Shaft for a 48 mm long hybrid stepper that drives a strain wave gear. z = 0 is the motor's front face, with z positive toward the gear.

- Rotor cores of stacked steel, with two axially magnetised ring magnets between them, fill z = −36.5 to −9.5. The cores' bore is 6.95 mm with an inward key 2 mm wide and 0.8 mm high; the magnets' is 7.1 mm. They must stop at a set place and not turn.
- Two bearings, 5 × 16 × 5 mm, at z = −44.5 to −39.5 and −5.5 to −0.5. A spring pushes the rear one forward with 50 N.
- A lip seal for a 5 mm shaft runs at z = 2 to 9.
- A cam with a 5.01 mm bore goes on from the front and bottoms on the shaft's end at z = 21. Two set screws at z = 18.5, a right angle apart, hold it.
- An encoder magnet's holder sits on the rear end, up to z = −51.
- 0.5 N m, 1,000 rpm; 2,000 a year.

A magnetic shaft would short-circuit the ring magnets around it, so I use 303 stainless, which is barely magnetic and turns freely. It starts as bright bar. Both journals are ground to 5.005 mm, a light press in the bearings.

The cores go on from the rear over a 7 mm knurled seat, which grips their 6.95 mm bores. A way 0.9 mm deep takes their keys and lines up the teeth. They stop on an 8 mm collar, 4 mm long. The collar's other face is the front bearing's shoulder, and the seat's rear end is the rear bearing's, so the spring's 50 N passes through the shaft and not through the cores.

At the front a flat, 0.5 mm deep, takes one of the set screws. It is 11 mm long and ends at z = 10, so the seal's lip keeps a full round to run on. Taken as a 4.5 mm round, the shaft sees 28 MPa there at 0.5 N m. A slim 1 mm taper at the tip leads the cam on.

The part in build123d (millimetres):

```python
"""Motor shaft. The cores go over the knurled seat from the rear, keyed in its way, and stop on the collar.

Here z = 0 is the shaft's rear end, 51 mm behind the motor's front face; z still points toward the gear.
"""

from build123d import *

TIGHT = 0.02
EDGE, BREAK = 0.3, 0.2  # lead-in chamfer, broken edge
LEAD_IN = 1
FRONT_CAP_L, STACK_L, REAR_CAP_L = 8, 30, 10
MOTOR_L = FRONT_CAP_L + STACK_L + REAR_CAP_L
SHEET = 0.5
SHAFT_D, SHAFT_FRONT, SHAFT_REAR = 5, 21, 3  # stands out of the motor by these
JOURNAL_D = SHAFT_D + 0.005  # k5 for the bearings
SHAFT_L = SHAFT_REAR + MOTOR_L + SHAFT_FRONT
CORE_SEAT_D = 7
FLAT_L = 11
FLAT_DEPTH = 0.5
SHAFT_COLLAR_D, SHAFT_COLLAR_L, SEAT_OVERRUN = 8, 4, 3  # the collar and the seat's rear end are the bearings' shoulders
TAB_W = 2
TAB_WAY_DEPTH = 0.9
TAB_WAY_W = TAB_W - TIGHT
CORE_SHEETS = 12
MAGNET_L = 1.5
CORE_L = CORE_SHEETS * SHEET
ROTOR_L = 4 * CORE_L + 2 * MAGNET_L
BEARING_W = 5
STACK_AT = -FRONT_CAP_L - STACK_L
ROTOR_AT = STACK_AT + (STACK_L - ROTOR_L) / 2
REAR_BEARING_AT = ROTOR_AT - SEAT_OVERRUN - BEARING_W
FRONT_BEARING_AT = ROTOR_AT + ROTOR_L + SHAFT_COLLAR_L
SHAFT_AT = -MOTOR_L - SHAFT_REAR
DOWN = (Align.CENTER, Align.CENTER, Align.MAX)


def half_section(*points):
    """The (radius, z) outline of a turned piece."""
    with BuildSketch(Plane.XZ) as section:
        Polygon(*points, align=None)
    return section.sketch


journal, seat, collar = JOURNAL_D / 2, CORE_SEAT_D / 2, SHAFT_COLLAR_D / 2
rear, stop, front = (z - SHAFT_AT for z in (REAR_BEARING_AT + BEARING_W, ROTOR_AT + ROTOR_L, FRONT_BEARING_AT))
with BuildPart() as shaft:
    revolve(half_section(
        (0, 0), (journal - EDGE, 0), (journal, EDGE), (journal, rear), (seat - BREAK / 2, rear), (seat, rear + LEAD_IN), (seat, stop),
        (collar, stop), (collar, front), (journal, front), (journal, SHAFT_L - LEAD_IN), (journal - EDGE, SHAFT_L), (0, SHAFT_L)),
        Axis.Z)
    with BuildSketch(Plane.YZ.offset(seat - TAB_WAY_DEPTH)):
        with Locations((0, (rear + stop) / 2)):
            SlotCenterToCenter(stop - rear, TAB_WAY_W, rotation=90)
    extrude(amount=collar, mode=Mode.SUBTRACT)
    with Locations((SHAFT_D / 2, 0, SHAFT_L)):
        Box(2 * FLAT_DEPTH, SHAFT_D, FLAT_L, align=DOWN, mode=Mode.SUBTRACT)

result = shaft.part
```
